Background: a small solenoid valve stands upright behind the height-adjustable bracket of a laboratory dispenser. This piece joins the two.

Datum: the bracket's flat back, its centreline, and the height of its two screw holes.
- Bracket: holes for 2.9 mm tapping screws, 6.5 mm either side of the centreline. The back is 28 mm wide.
- Valve: axis 23 mm behind the back, underside 11 mm above the datum height. Its foot is 29 mm across and 4 mm thick, with M3 threads right through, 9 mm either side of the axis in line with the bracket's width.
- The valve weighs 0.13 kg.
- Salt buffer may drip on it, and hands pass close by.
- 2,000 needed yearly.

A flat shelf and a flat leg are all that is asked, so I cut one strip and fold it once. That needs no tool of its own. Salt buffer decides for stainless steel 304.

The strip is 28 mm wide, like the bracket's back, and 2 mm thick. The valve's 1.3 N acts 21 mm behind the leg: 27 N mm on a section modulus of 14 mm³ across the screw holes, about 2 MPa. The weight alone would allow thinner sheet.

The leg hangs down from the shelf, so its screws stay below the valve and can be reached from behind. Its 3.2 mm holes lie over 5 mm from the start of the bend, where folding doesn't distort them. The shelf has two 3.4 mm holes; M3 × 5 screws from below get 3 mm of thread in the 4 mm foot and don't come through. The shelf's rear corners are rounded by 10 mm, close to the foot's outline, so neither catches a hand.

CAD program (build123d, mm):

```python
"""Valve angle. The bracket's back is at y = -30 and its screw holes are at z = 40; x = 0 is the centreline, the rear is -y and z points up."""

import math
from build123d import *

SHEET, BEND_R = 1.5, 1.5  # only defaults of folded(); this part is 2 mm thick, with a bend radius of 2 mm
BRACKET_W = 28
SPINE_BACK = -30
ANGLE_T, ANGLE_Z, ANGLE_LEG, ANGLE_END, ANGLE_SCREWS, ANGLE_SCREW_Z = 2, 49, 34, -67, 13, 40
VALVE_Y = -53
VALVE_SCREWS = 18
VALVE_Z = ANGLE_Z + ANGLE_T


def tan(degrees):
    return math.tan(math.radians(degrees))


def turned(profile, place=Location(), mode=Mode.ADD):
    """Revolves (radius, z) corners about the z of place."""
    with BuildSketch(Plane(place * Plane.XZ.location)) as section:
        Polygon(*profile, align=None)
    revolve(section.sketch, Axis(place.position, Plane(place).z_dir), mode=mode)


def hole(place, d, z0, z1, lead=0.0, draft=0.0):
    """A hole that is d across at z1, with a lead-in at z0; a cored one widens toward z0."""
    way, mouth = math.copysign(lead, z1 - z0), d / 2 + abs(z1 - z0) * tan(draft)
    turned([(0, z0), (mouth + lead, z0), *([(mouth, z0 + way)] if lead else []), (d / 2, z1), (0, z1)], place, Mode.SUBTRACT)


def raised(outline, z0, z1, draft=0.0, place=Location(), mode=Mode.ADD):
    """Extrudes a sketch that lies at z0 to z1, narrowing by the draft."""
    faces = [f if f.normal_at().Z * (z1 - z0) > 0 else -f for f in outline.faces()]
    extrude([f.moved(place * Pos(0, 0, z0)) for f in faces], amount=abs(z1 - z0), taper=draft, mode=mode)


def about(size, middle=0.0):
    return middle - size / 2, middle + size / 2


def folded(corners, t=SHEET, radius=BEND_R):
    """The section of bent sheet along the corners of its middle plane."""
    with BuildSketch() as section:
        with BuildLine():
            FilletPolyline(*corners, radius=radius + t / 2)
        trace(line_width=t)
    return section.sketch


ALONG_X = Plane.YZ.location  # sketch: y, z; extrusion: x
TO_REAR = Plane.XZ.location  # sketch: x, z; extrusion: -y

y, z = SPINE_BACK - ANGLE_T / 2, ANGLE_Z + ANGLE_T / 2
with BuildPart() as angle:
    raised(folded([(y, ANGLE_LEG), (y, z), (ANGLE_END, z)], ANGLE_T, ANGLE_T), *about(BRACKET_W), place=ALONG_X)
    fillet(angle.edges().filter_by(Axis.Z).group_by(Axis.Y)[0], 10)
    for x in about(ANGLE_SCREWS):
        hole(TO_REAR * Pos(x, ANGLE_SCREW_Z), 3.2, -SPINE_BACK, ANGLE_T - SPINE_BACK)
    for x in about(VALVE_SCREWS):
        hole(Pos(x, VALVE_Y), 3.4, ANGLE_Z, VALVE_Z)

result = angle.part
```
